- Closes the drive end of an open machine frame, so that nobody touches pulleys and belts from that side.
- Datum: centre of the frame's end face, which is 350 mm wide and 790 mm high.
- Two legs offer 40 mm wide faces along the sides, with 4.8 mm holes 160 mm either side of centre, at heights of ±114 and ±342 mm. The top and bottom rails have one each, on the centre line at ±367 mm.
- A tie crosses behind at mid-height. The largest open field is 270 x 365 mm.
- A turning hub ends 9.5 mm behind the face.
- A tray's skirt hangs over the top 21 mm, 1.5 mm in front of the face.
- Must stand a 50 N push by hand. Wet room.
- Needed: 1,000 a year.

The skirt leaves 1.5 mm, so the guard has to be a thin flat sheet there. I use 0.8 mm DC01, which slides under with 0.7 mm to spare.

Pushed with 50 N in the middle of the largest field, it bows about 5.5 mm (0.162 F b² / E t³, edges free to turn). The hub is 9.5 mm away, so they don't touch.

The sheet measures 344 x 784 mm, 3 mm inside the frame's outline all round, so no edge sticks out. The corners are rounded to 2 mm.

Ten 4.8 mm holes match those in the frame. The top one lies 28 mm below the frame's top, where an M4 screw head clears the skirt.

Laser cutting makes outline and holes in one go, with no folds. Paint keeps off the rust.

The part in OpenSCAD (millimetres):

```openscad
// Belt guard.

$fn = 96;

WIDTH = 350;
HEIGHT = 790;
SCREW_CLEAR = 4.8;
GUARD_T = 0.8;
GUARD_MARGIN = 3;
GUARD_SCREW_IN = 15;
GUARD_SCREW_PITCH = 228;
GUARD_RAIL_SCREW = 28;
GUARD_ROWS = [for (k = [0:3]) (k - 1.5) * GUARD_SCREW_PITCH];
GUARD_HOLES = [
    for (s = [-1, 1], z = GUARD_ROWS) [s * (WIDTH / 2 - GUARD_SCREW_IN), z],
    for (s = [-1, 1]) [0, s * (HEIGHT / 2 - GUARD_RAIL_SCREW)]
];
CORNER_R = 2;

module guard() {
    linear_extrude(GUARD_T)
        difference() {
            offset(r = CORNER_R)
                square([WIDTH - 2 * GUARD_MARGIN - 2 * CORNER_R,
                        HEIGHT - 2 * GUARD_MARGIN - 2 * CORNER_R], center = true);
            for (p = GUARD_HOLES)
                translate(p)
                    circle(d = SCREW_CLEAR);
        }
}

guard();
```
